The last gear of a toy robot's wheel drive must also carry the turning out through the case to the wheel's axle. Measure outward from the gear's inner face. A 12-tooth nylon pinion (module 0.5, 20 degrees, shift +0.3) lies 13.0 mm off axis, covers 0 to 2.7 mm and is to be slowed 3.33:1. A fixed spigot 4.1 mm across reaches in to 3.5 mm. Plain ABS bores support the piece: 7.5 mm across from 3.5 to 5.9 mm, with its boss starting at 3.0, and 7.06 mm across from 22 to 25 mm. A cross axle, 4.75 mm across with 1.8 mm ribs, is pushed in by hand from outside and ends at 17.2 mm; a beam closes the space at 25.2 mm. It passes 0.07 N m at up to 119 rpm, with about 6 N sideways from the axle. Make 100,000 a year.

I make gear and shaft one piece, so no joint has to carry the 0.07 N m. Acetal is the material: it slides well in plain ABS bores and is springy enough to grip the axle.

The ratio asks for 40 teeth, 20.8 mm over their tips and 2.7 mm wide, which clears the bearing's boss by 0.3 mm. Tooth load is 70 N mm / 10 mm = 7 N.

The shaft ends at 24.9 mm. It tapers with the mould's draft from 7.4 to 6.8 mm, and that is why the two bores differ; each has about 0.1 mm of clearance a side. The inner end is bored 4.4 mm to turn round the spigot, 0.15 mm clear a side so that the ABS bores carry the load, and the same bore keeps the shaft from being a thick lump.

The outer 8 mm is a cross socket, 4.85 mm across. Two ribs, 4.71 mm over their crests, grip the axle along the deepest 4.4 mm, so it starts easily and then holds. A 1.2 mm floor parts socket and bore.

The model, in build123d:

```python
"""Output gear. The last wheel, on a hollow shaft that ends in the wheel axle's cross socket."""

import math
from functools import cache
from build123d import *

PITCH = 8
GAP = 0.1
DRAFT = 0.7
CROSS, CROSS_RIB = 4.85, 1.85             # the cross hole clears the axle, except between two ribs that are GRIP apart
GRIP = 4.71
SOCKET_GRIP = 4.4
FRAME_SHORT = 32
CASE_Z = 35.9
MODULE, SHIFT, BACKLASH, WHEEL_ADDENDUM = 0.5, 0.3, 0.1, 1.1      # the long addendum keeps a tooth in mesh with the shafts 0.3 apart
OUTPUT_TEETH = 40
GEAR_FIRST_Z = 1.9
GEAR_STEP = 3
WHEEL_FACE = 2.4
OUTPUT_D = 7.2
OUTPUT_BORE = 4.4
X = Vector(1, 0, 0)
Z = Vector(0, 0, 1)
SLOPE = math.tan(math.radians(DRAFT))


def polar(length, angle, start=(0, 0)):
    return (start[0] + length * math.cos(math.radians(angle)), start[1] + length * math.sin(math.radians(angle)))


GEARS_Z = tuple(GEAR_FIRST_Z + k * GEAR_STEP for k in range(4))


def turned(*profile):
    """A solid of revolution about z through (radius, z)."""
    with BuildPart() as part:
        with BuildSketch(Plane.XZ):
            Polygon(*profile, align=None)
        revolve(axis=Axis.Z)
    return part.part


def post(d, start, end):
    """A drafted round boss on z: d across at start, narrower at end."""
    return turned((0, start), (d / 2, start), (d / 2 - SLOPE * abs(end - start), end), (0, end))


def circle(d):
    with BuildSketch() as sketch:
        Circle(d / 2)
    return sketch.sketch


@cache
def cross(span=CROSS, rib=CROSS_RIB):
    with BuildSketch() as sketch:
        Rectangle(span + 1, rib)
        Rectangle(rib, span + 1)
        add(Rot(0, 0, 45) * circle(span), mode=Mode.INTERSECT)
    return sketch.sketch


@cache
def grip_ribs(start, end):
    """Two ribs along z with ramped ends, which press on the axle's tips at +x and -x."""
    with BuildPart() as part:
        add(turned((GRIP / 2, start), (GRIP / 2, end), (CROSS / 2 + 0.1, end + 0.6), (CROSS / 2 + 0.1, start - 0.6)))
        Box(PITCH, CROSS_RIB + 0.6, 4 * FRAME_SHORT, mode=Mode.INTERSECT)
    return part.part


def cross_bore(start, way, depth, turn=0, grip=None):
    """A straight cross hole from start, as a core drawn out along it forms it; its ribs run between the two depths of grip."""
    way = Vector(way).normalized()
    mouth = Plane(start, x_dir=X if abs(way.Z) > 0.9 else Z, z_dir=way).location * Rot(0, 0, turn)
    with BuildPart() as part:
        extrude(mouth * cross(), amount=depth)
        if grip:
            add(mouth * grip_ribs(*grip), mode=Mode.SUBTRACT)
    return part.part


def socket_bore(floor, way, depth=PITCH):
    """A blind cross hole; its ribs rise from the floor, so that the core draws out."""
    return cross_bore(floor, way, depth, grip=(-1, SOCKET_GRIP))


@cache
def involute(teeth, shift, addendum=1):
    """A spur gear's outline with a tooth on x; 20 degree pressure angle."""
    r, pressure = MODULE * teeth / 2, math.radians(20)
    base, root, tip = r * math.cos(pressure), r - (1.25 - shift) * MODULE, r + (addendum + shift) * MODULE
    roll = lambda a: math.tan(a) - a
    width = MODULE * (math.pi / 2 + 2 * shift * math.tan(pressure)) - BACKLASH / 2
    half = lambda at: math.degrees(width / (2 * r) + roll(pressure) - roll(math.acos(min(base / at, 1))))
    radii = (root, (root + tip) / 2, tip)
    with BuildSketch() as sketch:
        with BuildLine():
            for k in range(teeth):
                angle = 360 * k / teeth
                for way in (-1, 1):
                    ThreePointArc(*(polar(at, angle + way * half(at)) for at in radii))
                Line(polar(tip, angle - half(tip)), polar(tip, angle + half(tip)))
                Line(polar(root, angle + half(root)), polar(root, angle + 360 / teeth - half(root)))
        make_face()
    return sketch.sketch


end = CASE_Z - GAP - GEARS_Z[3]
with BuildPart() as part:
    extrude(involute(OUTPUT_TEETH, -SHIFT, WHEEL_ADDENDUM), amount=WHEEL_FACE + 0.3)
    add(post(OUTPUT_D + 0.2, 0, end))
    add(post(OUTPUT_BORE, 0, end - PITCH - 1.2), mode=Mode.SUBTRACT)      # it turns round the fixed spigot, just clear of it
    add(socket_bore((0, 0, end - PITCH), Z), mode=Mode.SUBTRACT)

result = part.part
```
